- Keeps four batteries from sliding in the tray of a field robot that works on slopes and is carried over bumps.
- Datum: middle of the battery group on the tray's floor; x forward, y left.
- Each battery is 330 mm long (x), 171 wide (y) and 215 high, has upright edges rounded by 6 mm, and weighs 30 kg. Their middles lie at y ±91.5 and ±266.5.
- Three M8 rods rise through the floor at x 0, y 0 and ±364. They draw down a bar that holds the batteries from above.
- Flat floor available: x −181 to 175, y −376 to 376.
- Sideways load: 300 N from each battery.
- Batteries are lifted 20 mm and slid out to the rear.
- Damp, with possible traces of acid.
- One for each robot, 150 a year.

The bar above already holds the batteries down, so only their feet need a stop. A low frame does this and lets them come out after a 20 mm lift.

I laser-cut one 3 mm sheet of 304 with four windows of 330.6 × 171.6 mm, which leaves 0.3 mm round each battery. One sheet sets all four places at once, where separate angles would each need positioning. It is welded flat to the tray, but the floor doesn't keep a bar from bowing sideways. Alone, a 3.4 mm bar between neighbours would see about 1400 MPa from 300 N; it bows only 0.6 mm, the play on both its sides, before the next battery backs it. The side bars, 5.7 mm wide, and the middle bar then take 600 N from two batteries. Held only at its ends, a side bar would see about 1000 MPa, and 304 yields at about 210. So the sheet needs a 20 mm weld bead every 80 mm along its whole outer edge, clear of the rods, and one across each cut end of the middle bar. That keeps the side and middle bars under 100 MPa.

The end bars are 8 mm wide. The outline stops at y ±358, 2 mm inside the outer rods. The middle bar is cut away for 20 mm, so the centre rod passes between the batteries.

The part in build123d (millimetres):

```python
"""Battery grid."""

import math
from build123d import *

BATTERY = (330, 171, 215)
BATTERY_PITCH = 175
BATTERY_GAP = 12
TIE_ROD_Y = 364
Z = Vector(0, 0, 1)


def on_plane(plane, points):
    """Corners (u, v) or (u, v, radius) of a plane, as (point, radius)."""
    return [(plane.from_local_coords((p[0], p[1], 0)), p[2] if len(p) > 2 else 0) for p in points]


def at_z(z, points):
    return on_plane(Plane.XY.offset(z), points)


def rect(u0, v0, u1, v1, r=0):
    return [(u0, v0, r), (u1, v0, r), (u1, v1, r), (u0, v1, r)]


def outline(points):
    """The flat face inside these corners, each rounded by its radius as far as its sides allow."""
    ps, n = [p for p, _ in points], len(points)
    ways = [(ps[(k + 1) % n] - ps[k]).normalized() for k in range(n)]
    turns = [math.radians(ways[k - 1].get_angle(ways[k])) for k in range(n)]
    cuts = [r * math.tan(turn / 2) for (_, r), turn in zip(points, turns)]
    room = [min(1, (ps[(k + 1) % n] - ps[k]).length / max(cuts[k] + cuts[(k + 1) % n], 1e-9)) for k in range(n)]
    cuts = [cut * min(room[k - 1], room[k]) for k, cut in enumerate(cuts)]
    edges = []
    for k in range(n):
        start, end = ps[k] + ways[k] * cuts[k], ps[(k + 1) % n] - ways[k] * cuts[(k + 1) % n]
        if cuts[k] > 1e-6:
            edges.append(Edge.make_tangent_arc(ps[k] - ways[k - 1] * cuts[k], ways[k - 1], start))
        if (end - start).length > 1e-6:
            edges.append(Edge.make_line(start, end))
    return Face(Wire(edges))


def pad(points, way, mode=Mode.ADD):
    """Extrudes an outline along a vector."""
    extrude(outline(points), amount=way.length, dir=way.normalized(), mode=mode)


def pocket(points, way):
    pad(points, way, Mode.SUBTRACT)


BATTERY_YS = sorted(s * ((BATTERY_GAP + BATTERY[1]) / 2 + k * BATTERY_PITCH) for s in (-1, 1) for k in (0, 1))

a, b = BATTERY[0] / 2 + 0.3, BATTERY[1] / 2 + 0.3
with BuildPart() as part:
    pad(at_z(0, rect(-a - 8, 6 - TIE_ROD_Y, a + 8, TIE_ROD_Y - 6, 8)), Z * 3)
    for y in BATTERY_YS:
        pocket(at_z(0, rect(-a, y - b, a, y + b, 4)), Z * 3)
    pocket(at_z(0, rect(-10, -BATTERY_GAP, 10, BATTERY_GAP)), Z * 3)  # for the middle rod

result = part.part
```
